- The stationary half of a relay contact that is closed at rest: 6 A, and at least 0.1 N between the rivets.
- Measured up from the spring's root:
  - two 0.75 mm pegs on its terminal, 1.55 mm apart and 1.05 mm below the root, hold the foot;
  - a stop rib on the base faces it at 10.1 to 11.2 mm;
  - a contact rivet with a 1.1 mm shank sits at 12.7 mm;
  - the card that drives the moving partner passes 14 mm up and must not be touched.
- When the partner opens, this spring follows it for 0.3 mm, then meets the stop.
- A plastic fence stands on the partner's side, up to 8.2 mm. It is 0.7 mm from the spring's face when the spring lies on its stop.
- The root may reach 120 °C.
- One per relay, 1,000,000 a year.

Contact force comes from this leaf's own bend, so it is phosphor bronze strip, 0.2 x 2.8 mm, stamped in a progressive die.

As a plain leaf it gives 3 x 110,000 x 0.00187 / 12.7³ = 0.30 N/mm at the rivet. The root is preloaded by 2.4 degrees, or 0.53 mm, which makes 0.16 N before the two leaves bow. An estimated 0.14 N remains, to be tested.

In the closed position it leans 1 degree toward its partner, and the program draws it so. Free, it must lean 3.4 degrees: a spring made to the drawn angle would have no preload. It ends 13.9 mm up, just under the card, with its corners cut away.

Between 7.2 and 9.2 mm both edges are folded into ears, 0.65 mm high, that stiffen the leaf. They point at the partner and clear the fence by only about 0.05 mm on the stop.

The peg and rivet holes are 0.05 mm larger than what goes through them, so that plated pieces still enter.

CAD program (CadQuery, mm):

```python
"""NC fixed spring, drawn as it sits closed; free, it leans 3.4 degrees. The origin is its root, and its partner is at -X."""

from math import cos, radians, sin, tan
import cadquery as cq

leaf_t = 0.2
leaf_w = 2.8
leaf_r = 0.4
leaf_foot = 1.8
root_y = 7.2
reach = 12.7
shoulder = 13.1
fixed_length = 13.9
tongue_w = 1.6
fixed_lean = 1
ear_from, ear_l, ear_h = 7.2, 2, 0.65
shank_d = 1.1
stake_play = 0.05  # in each hole that takes a plated rivet or peg
peg_d = 0.75
peg_y = 6.15
peg_pitch = 1.55


def across(half):
    return -half, half


def along(lean, distance):
    """The point so far up a leaf that leans toward its partner, at -X."""
    return -distance * sin(radians(lean)), distance * cos(radians(lean))


def leaf_strip(lean, top):
    """A plain strip, bent at the origin to lean toward its partner, at -X."""
    mid_r = leaf_r + leaf_t / 2
    bend_x, bend_y = -mid_r, -mid_r * tan(radians(lean / 2))
    tip_x, tip_y = along(lean, top)
    dx, dy = leaf_t / 2 * cos(radians(lean)), leaf_t / 2 * sin(radians(lean))

    def bend(r, angle):
        return bend_x + r * cos(radians(angle)), bend_y + r * sin(radians(angle))

    outer_r = leaf_r + leaf_t
    return (
        cq.Workplane("XY")
        .moveTo(leaf_t / 2, -leaf_foot)
        .lineTo(*bend(outer_r, 0))
        .threePointArc(bend(outer_r, lean / 2), bend(outer_r, lean))
        .lineTo(tip_x + dx, tip_y + dy)
        .lineTo(tip_x - dx, tip_y - dy)
        .lineTo(*bend(leaf_r, lean))
        .threePointArc(bend(leaf_r, lean / 2), bend(leaf_r, 0))
        .lineTo(-leaf_t / 2, -leaf_foot)
        .close()
        .extrude(leaf_w / 2, both=True)
    )


def leaf(lean, top):
    """A contact leaf with the holes for its pegs and its rivet."""
    pegs = (
        cq.Workplane("YZ")
        .pushPoints([(peg_y - root_y, z) for z in across(peg_pitch / 2)])
        .circle((peg_d + stake_play) / 2)
        .extrude(leaf_t, both=True)
    )
    rivet = (
        cq.Workplane("YZ")
        .moveTo(reach, 0)
        .circle((shank_d + stake_play) / 2)
        .extrude(leaf_t, both=True)
        .rotate((0, 0, 0), (0, 0, 1), lean)
    )
    corners = (
        cq.Workplane("YZ")
        .polyline([(shoulder, leaf_w / 2), (top, tongue_w / 2), (top, leaf_w / 2)])
        .close()
        .extrude(leaf_t, both=True)
        .mirror("XY", union=True)
        .rotate((0, 0, 0), (0, 0, 1), lean)
    )
    return leaf_strip(lean, top).cut(pegs).cut(rivet).cut(corners)


def ears():
    """The channel across a fixed spring whose ears stiffen it."""
    flat = leaf_w / 2
    inner = flat + leaf_r
    outer = inner + leaf_t
    bend_x = -leaf_r - leaf_t / 2
    end = -ear_h - leaf_t / 2
    return (
        cq.Workplane("XZ", origin=(0, ear_from, 0))
        .moveTo(end, -outer)
        .lineTo(bend_x, -outer)
        .tangentArcPoint((leaf_t / 2, -flat), relative=False)
        .lineTo(leaf_t / 2, flat)
        .tangentArcPoint((bend_x, outer), relative=False)
        .lineTo(end, outer)
        .lineTo(end, inner)
        .lineTo(bend_x, inner)
        .tangentArcPoint((-leaf_t / 2, flat), relative=False)
        .lineTo(-leaf_t / 2, -flat)
        .tangentArcPoint((bend_x, -inner), relative=False)
        .lineTo(end, -inner)
        .close()
        .extrude(-ear_l)
    )


def make_fixed_spring():
    return leaf(fixed_lean, fixed_length).union(
        ears().rotate((0, 0, 0), (0, 0, 1), fixed_lean)
    )


result = make_fixed_spring()
```
